A motor controller hangs under a 5 mm aluminium deck, which is to serve as its heat sink. This part joins them. x and y start at a deck hole; z is 0 at the deck's underside and runs down.

- The deck has 5.5 mm holes on a 30 mm grid. Holes at (±30, ±30) may fix the part. Those at (0, 0), (±30, 0) and (0, ±30) must still take M5 payload screws from above, which must never reach the board.
- Nut room, 13 across, stays free round the holes at ±60. The deck's bend begins at y 45.
- Board: M3 holes at x ±29, y 35.5, -14.5 and -43.5. Its transistors give off heat over 40 x 10 at (0, 0), through a soft pad 1 thick.
- Brake resistor: 15.8 x 20.7 x 5, up to 77 W in bursts. Its legs enter the board at (15, -43), and its screw is at (15, -22.6).
- 400 a year.

The part has to conduct heat, hold threads and lie flat on the deck, so it is milled from 6061-T6. At 400 a year that needs no tooling.

The plate is 72 x 88 mm and 12 mm thick. That thickness takes M5 threads 8 mm deep with 2.5 mm of metal left below the drill, so no payload screw comes through. The four M4 fixing threads are blind too.

Six posts, 7 mm across and 5 mm high, carry the board at z 17. Between them a 40 x 10 mm pedestal rises to z 16.15. The gap of 0.85 mm squeezes the 1 mm pad by 15%, enough for contact without bending the board.

The resistor lies in a bay 18 mm wide, open at the edge so that its legs can turn to the board. The bay's floor is at z 6, which brings the resistor close to the deck and keeps its screw head clear of the board.

The part in CadQuery (millimetres):

```python
"""Heat spreader. Six posts carry the board. A pedestal takes the heat of its transistors into the deck, and the bay's floor that of the brake resistor."""

import cadquery as cq

GRID = 30
DRIVE_HOLES = 2 * GRID
SPREADER_W, SPREADER_Y, SPREADER_T, SPREADER_CORNER, POST_D, POST_H = 72, (-48, 40), 12, 5, 7, 5
SPREADER_THREADS, TAP_ROOM = {3: 7.5, 4: 7, 5: 8}, 1.5  # depths; all are blind, so that no screw from the deck reaches the board
BOARD_SHIFT = 7
BOARD_Z = SPREADER_T + POST_H
POST_X, POST_ROWS = 29, (28.5, -21.5, -50.5)
PAD_L, PAD_W, PAD_T, PAD_SQUEEZE, PAD_Y = 40, 10, 1, 0.15, -7
RESISTOR = (15.8, 20.7, 5)
RESISTOR_AT = (15, -50)
RESISTOR_LEG = 5
RESISTOR_HOLE_AT = 5.3
BAY_W, BAY_END, BAY_FLOOR, BAY_CORNER = 18, -13, 6, 6  # takes the brake resistor

POSTS = [(side * POST_X, y) for y in POST_ROWS for side in (-1, 1)]
SPREADER_POSTS = [(x, y + BOARD_SHIFT) for x, y in POSTS]
SPREADER_SCREWS = [(sx * DRIVE_HOLES / 2, sy * DRIVE_HOLES / 2) for sx in (-1, 1) for sy in (-1, 1)]
PAYLOAD_THREADS = [(0, 0), (-GRID, 0), (GRID, 0), (0, -GRID), (0, GRID)]  # M5, under the other holes of the grid that the spreader covers
PEDESTAL_Y, PEDESTAL_Z = PAD_Y + BOARD_SHIFT, BOARD_Z - PAD_T + PAD_SQUEEZE
RESISTOR_HOLE_Y = RESISTOR_LEG + RESISTOR[1] - RESISTOR_HOLE_AT
RESISTOR_SCREW = (RESISTOR_AT[0], RESISTOR_AT[1] + BOARD_SHIFT + RESISTOR_HOLE_Y)


def plate(wide, ends, corner, bottom, top):
    """A plate with rounded corners, centred on x = 0."""
    return (
        cq.Workplane("XY", origin=(0, sum(ends) / 2, bottom))
        .rect(wide, ends[1] - ends[0])
        .extrude(top - bottom)
        .edges("|Z")
        .fillet(corner)
    )


def cylinders(spots, d, z, height):
    return cq.Workplane("XY", origin=(0, 0, z)).pushPoints(spots).circle(d / 2).extrude(height)


pedestal = plate(PAD_L, (PEDESTAL_Y - PAD_W / 2, PEDESTAL_Y + PAD_W / 2), 2, SPREADER_T, PEDESTAL_Z)
bay = plate(BAY_W, (SPREADER_Y[0] - BAY_W, BAY_END), BAY_CORNER, BAY_FLOOR, SPREADER_T).translate((RESISTOR_AT[0], 0, 0))

spreader = (
    plate(SPREADER_W, SPREADER_Y, SPREADER_CORNER, 0, SPREADER_T)
    .union(cylinders(SPREADER_POSTS, POST_D, SPREADER_T, POST_H))
    .union(pedestal)
    .cut(bay)
    .cut(cylinders([RESISTOR_SCREW], 3, 0, BAY_FLOOR))
)
for d, core, spots, z, way in ((3, 2.5, SPREADER_POSTS, BOARD_Z, -1), (4, 3.3, SPREADER_SCREWS, 0, 1), (5, 4.2, PAYLOAD_THREADS, 0, 1)):
    spreader = spreader.cut(cylinders(spots, d, z, way * SPREADER_THREADS[d]))
    spreader = spreader.cut(cylinders(spots, core, z, way * (SPREADER_THREADS[d] + TAP_ROOM)))

result = spreader
```
